A free-standing labelling machine has a cabinet with four upright corners, 400 of them a year. Each stands on the floor sheet and ends level with the underside of the table, 603.7 mm higher. Horizontal rails 40 mm square and up to 717 mm long, of the same tube as the corners, butt against its two inward faces, centred 20 mm above its foot and 20 mm below its head, and thin cover sheets lie flat across its outer faces and the rails'. It may reach 44 mm in from the side sheet, where a service opening begins. The machine weighs 210 kg and can rock onto two diagonal corners. A braking robot axis pushes the table sideways with up to 1,050 N, shared by the four, and the table should then move by no more than a few tenths of a millimetre.

Sideways stiffness decides this corner, not weight. I take 40 x 40 x 2 square tube in S235: it matches the rails, so all outer faces come flush for the sheets, and it stays inside the 44 mm limit.

Half the machine on one post is 1,030 N over about 297 mm², or 3.5 MPa. Under braking each post takes 262 N. Held by the rails at both ends, with 524 mm free between them, it bends 262 × 524³ / (12 × 210,000 × 70,800) = 0.2 mm. The rails bend too, which lets its ends turn and adds 262 × 524² × 717 / (12 × 210,000 × 70,800) = 0.3 mm. So the table moves about 0.5 mm, the most that I would call a few tenths, before the sheets help at all.

The tube is sawn square to 603.7 mm and has no holes; everything is welded to it. A 2 mm wall is thick enough for MIG welding, and the whole cabinet is powder-coated afterwards.

CAD program (FreeCAD, mm):

```python
"""Post."""

import FreeCAD as App
import Part
from FreeCAD import Vector

STOUT = 2.28
CABINET_Z = 114
DECK_Z = 720
FLOOR_Z = CABINET_Z + STOUT
TUBE = 40
TUBE_WALL = 2
TUBE_R = 3


def rounded_bar(width, radius, length):
    bar = Part.makeBox(width, width, length, Vector(-width / 2, -width / 2, 0))
    upright = [e for e in bar.Edges if e.BoundBox.ZLength > length / 2]
    return bar.makeFillet(radius, upright)


def frame_tube(length):
    outer = rounded_bar(TUBE, TUBE_R, length)
    inner = rounded_bar(TUBE - 2 * TUBE_WALL, TUBE_R - TUBE_WALL, length)
    return outer.cut(inner)


post = frame_tube(DECK_Z - FLOOR_Z)

result = post
Part.show(result)
```
